A parts feeder of 560 kg stands on four legs. This rail ties two neighbouring legs together near the floor; four rails close the ring.

- **Legs:** 60 mm square, with 920 mm clear between their facing sides.
- **Height:** the rail's top lies 200 mm above the floor.
- **Blower:** on two sides of the stand, two flat bars of 60 x 10 mm end against the rail's inner side, one at its middle and one 245 mm from there. Their tops are level with the rail's.
- **Load:** blower, fittings, hose and both bars weigh 40 kg. Take all of it, 392 N, at the middle of one rail. The feeder's own weight goes down the legs, but the rails must keep them from racking when someone pushes the machine.
- **Surroundings:** a dry hall, wiped with a cloth. The product never touches the stand.
- **Number:** 240 a year.

The rail has to hold two legs square and carry a light blower. I saw it from 60 x 80 x 3 mm rectangular tube, 920 mm long, with square ends that are welded to the legs. The 60 mm width matches the legs, so the sides run flush. The 80 mm side stands upright, which gives each joint that much depth against racking.

Weight hardly matters: 392 x 920/4 = 90,200 N mm on a section modulus of about 18,000 mm³ is 5 MPa.

S235 welds easily, and paint is enough in a dry hall where no product touches it. The stand is powder-coated after welding. By then the legs have closed both ends of the tube, so a 5 mm hole in the underside, 60 mm from one end, lets the hot air out during welding and in the oven.

The model, in OpenSCAD:

```openscad
// Stand rail, drawn along z from one end; y points up when it is in the stand.

$fn = 96;

LEG_AT = 490;
LEG = 60;
TUBE_CORNER = 6;
RAIL_H = 80;
RAIL_WALL = 3;
RAIL_VENT = [0, -RAIL_H / 2, 60];
eps = 0.01;

module rectangle(w, h, r) {
    offset(r = r)
        square([w - 2 * r, h - 2 * r], center = true);
}

// A length of rectangular tube along z, from 0.
module box_tube(w, h, wall, r, length) {
    linear_extrude(height = length)
        difference() {
            rectangle(w, h, r);
            rectangle(w - 2 * wall, h - 2 * wall, r - wall);
        }
}

difference() {
    box_tube(LEG, RAIL_H, RAIL_WALL, TUBE_CORNER, 2 * LEG_AT - LEG);
    translate(RAIL_VENT)
        rotate([-90, 0, 0])
            translate([0, 0, -eps])
                cylinder(d = 5, h = RAIL_WALL + 2 * eps);
}
```
